Needed: the magnet body of a 24 V spring-applied brake, 3,000 a year. It pulls a steel armature ring, 32 to 81 mm across, against 500 N of springs. Datum: the face toward the armature, z rearward, angles from +x.

- Housing: 82 H7 bore, ending at z = 19.4. For the coil's leads it is open at the top (90°), 24 mm wide as far back as z = 12.4; from there to the rear a groove 6 mm wide and 3.5 mm deep runs in the bore's wall.
- Coil on its bobbin: 43.2 inside, 62.8 outside, 13.5 long, leads leaving upward.
- Six springs, 6 mm thick, 13.15 long when the armature is 0.15 off the face, on a 73 circle at 15° and every 60°.
- Six spacers with 4.9 × 2 pilots, on the same circle at 45° and every 60°. M3 screws pass rear to front at 45°, 165° and 285°. At the other three, M3 screws enter from the front to z = 9.4.
- Shaft: a 30 mm toothed hub reaches z = 2.9, then a 21 mm clip to z = 4, then 15 mm and less.
- Dust seal: 14 × 28 × 7, flush at the rear.
- Two encoder standoffs, M3 × 6, behind, on the 73 circle at 150° and 330°.

The body is the magnet's iron, so it must be soft steel in one piece. S235 bar is turned from both ends, drilled and zinc plated.

The coil's room runs from 43 to 64 mm and is 14 deep, which sinks the bobbin 0.5 mm below the face. The body is 19 mm long, so 5 mm of back remains. Flux crosses it through π × 43 × 5 = 675 mm², which matches the inner pole's π/4 × (43² − 32²) = 648 mm². The back is therefore no bottleneck.

A 32 mm room, 7 deep, clears the hub's teeth and clip; behind it the bore is 24 mm. The seal sits in the rear.

The spring pockets are 6.5 mm wide and 13 deep, between the coil's room and the rim. Each spacer's pilot stands in a 5 mm hole, 2.3 deep, so no spacer can drop out during fitting. A 4 mm hole at the top lets out the coil's leads.

The part in build123d (millimetres):

```python
"""Brake body."""

import math
from build123d import *

CAST_DRAFT = 1
PITCH = {3: 0.5, 4: 0.7}
CLEAR = {3: 3.4, 4: 4.5}
BREAK = 0.5  # lead-in of seats and spigots
BRAKE_D = 82
BRAKE_CIRCLE = 73
ARMATURE_BORE = 32
PILOT_HOLE = 5
PILOT_HOLE_L = 2.3
BODY_L, BODY_BORE, HUB_ROOM_L, COIL_ROOM, COIL_ROOM_L = 19, 24, 7, (43, 64), 14
DUST_SEAL_D, DUST_SEAL_W = 28, 7  # keeps the lining's dust from the encoder
POCKET_D = 6.5
POCKET_L = 13
SPACER_ANGLES, BRAKE_SCREW_ANGLES, SPRING_ANGLES = (105, 225, 345), (45, 165, 285), range(15, 360, 60)
SPACER_THREAD = 10.5
BRAKE_LEAD_HOLE = 4
BRAKE_LEAD_AT = 10
ENCODER_ANGLES = (330, 150)


def polar(r, angle):
    return r * math.cos(math.radians(angle)), r * math.sin(math.radians(angle))


def on_circle(d, angles=(45, 135, 225, 315)):
    return [polar(d / 2, a) for a in angles]


def lean(length, degrees=CAST_DRAFT):
    return length * math.tan(math.radians(degrees))


def broken(points):
    """Corners (diameter, z) of a turned outline; a third number is that corner's chamfer."""
    out = []
    for k, (d, z, *size) in enumerate(points):
        for other in (points[k - 1], points[(k + 1) % len(points)]) if size else ():
            share = size[0] / math.hypot((other[0] - d) / 2, other[1] - z)
            out.append((d + (other[0] - d) * share, z + (other[1] - z) * share))
        out += [] if size else [(d, z)]
    return out


def half_section(points):
    with BuildSketch(Plane.XZ) as section:
        Polygon(*[(d / 2, z) for d, z in broken(points)], align=None)
    return section.sketch


def tapped(d, depth):
    """A blind tapped hole, going down from z = 0."""
    core, drilled = d - PITCH[d], depth + 1.6 * PITCH[d]
    with BuildPart() as hole:
        revolve(half_section([(0, 0), (d, 0), (d, -depth), (core, -depth), (core, -drilled), (0, -drilled - lean(core / 2, 20))]), Axis.Z)
    return hole.part


SPACER_SPOTS = on_circle(BRAKE_CIRCLE, SPACER_ANGLES + BRAKE_SCREW_ANGLES)
BODY_D, ENCODER_THREAD = BRAKE_D - 0.1, 7
HUB_ROOM = [(ARMATURE_BORE + 4, 0), (ARMATURE_BORE, 0, 0.3), (ARMATURE_BORE, HUB_ROOM_L), (BODY_BORE, HUB_ROOM_L)]
DUST_SEAL_SEAT = [(DUST_SEAL_D + 4, BODY_L), (DUST_SEAL_D, BODY_L, BREAK), (DUST_SEAL_D, BODY_L - DUST_SEAL_W), (BODY_BORE, BODY_L - DUST_SEAL_W)]

with BuildPart() as body:
    revolve(half_section([*HUB_ROOM[:0:-1], (COIL_ROOM[0], 0), (COIL_ROOM[0], COIL_ROOM_L), (COIL_ROOM[1], COIL_ROOM_L), (COIL_ROOM[1], 0),
                          (BODY_D, 0, BREAK), (BODY_D, BODY_L, BREAK), *DUST_SEAL_SEAT[1:]]), Axis.Z)
    with Locations(SPACER_SPOTS):
        Hole(PILOT_HOLE / 2, PILOT_HOLE_L)
    with Locations(on_circle(BRAKE_CIRCLE, SPRING_ANGLES)):
        Hole(POCKET_D / 2, POCKET_L)
    with Locations(on_circle(BRAKE_CIRCLE, BRAKE_SCREW_ANGLES)):
        Hole(CLEAR[3] / 2, BODY_L + 1)
    with Locations([Plane((x, y, 0), z_dir=(0, 0, -1)) for x, y in on_circle(BRAKE_CIRCLE, SPACER_ANGLES)]):
        add(tapped(3, SPACER_THREAD), mode=Mode.SUBTRACT)
    with Locations([(x, y, BODY_L) for x, y in on_circle(BRAKE_CIRCLE, ENCODER_ANGLES)]):
        add(tapped(3, ENCODER_THREAD), mode=Mode.SUBTRACT)
    with Locations(Plane((0, BODY_D / 2, BRAKE_LEAD_AT), z_dir=(0, 1, 0))):
        Hole(BRAKE_LEAD_HOLE / 2, 12)

result = body.part
```
